- One of two rails along the floor of an aeroplane's pod, carrying battery and camera trays and the fuel tank; 300 a year.
- Datum: the wing's leading edge, y aft, in mm.
- Rests in frames at y -925, -717, -420, -121 and 4, and ends against a frame whose face is at y 256, to which its end is bonded.
- Trays and a circuit board are fixed by 2.9 mm tapping screws at y -803.5, -725, -708, -560, -400, -255, -195 and -150.
- The tank's floor is bonded on top behind y -85, and runs on to y 320 over the sill of the last frame, which is level with the rail's top. Full, the tank weighs 22 kg and is 456 long.
- Worst load: 3.4 g at touchdown, shared by both rails.
- The trays come out for service.

The tank sets the size. At 3.4 g it presses 22 × 9.81 × 3.4 / 2 = 367 N on each rail, or 0.8 N/mm. Over the 252 mm between the last two frames that bends the rail with 6.4 N m. A section 15 mm wide and 12 mm high has a modulus of 360 mm³, so the wood sees 18 MPa. Straight-grained spruce carries that easily along the grain and is light.

The rail is one sawn length of 1,191 mm. The first five frames are notched for it and the rail isn't, so its full height runs over each of them. The last frame has no notch: the rail's end butts against it and brings 0.8 × 252 / 2 = 101 N. The glue on the end's 180 mm² would see 0.6 MPa from that alone. End grain bonds poorly, so the tank's floor, bonded to the rail and lying on the frame's sill, backs it up.

Eight 2 mm pilot holes go right through for the tapping screws. None lies under the tank, where bending is greatest. At 15 mm wide there are 6.5 mm of wood on each side of a hole.

The model, in OpenSCAD:

```openscad
// Bearer.

$fn = 96;

BOND = 0.1;
FIREWALL = 9;
BLOCK = 12;
GEAR_FRAME_Y = [262, 381];
GEAR_FRAME = [BLOCK, FIREWALL];
BEARER = [15, 12];
BEARER_X = 50;
BEARER_Y = [-935, GEAR_FRAME_Y[0] - GEAR_FRAME[0] / 2 - BOND];
TRAY_SCREW_Y = [[-803.5, -725], [-708, -560, -400, -150]];
BOARD_AT = [0, -225];
BOARD_HOLES = [2 * BEARER_X, 60];

BEARER_SCREW_Y = concat(
    TRAY_SCREW_Y[0],
    TRAY_SCREW_Y[1],
    [for (j = [-1, 1]) BOARD_AT[1] + j * BOARD_HOLES[1] / 2]
);

module bearer() {
    difference() {
        translate([-BEARER[0] / 2, BEARER_Y[0], -BEARER[1] / 2])
            cube([BEARER[0], BEARER_Y[1] - BEARER_Y[0], BEARER[1]]);
        for (y = BEARER_SCREW_Y)
            translate([0, y, 0])
                cylinder(r = 1, h = 2 * BEARER[1], center = true);
    }
}

bearer();
```
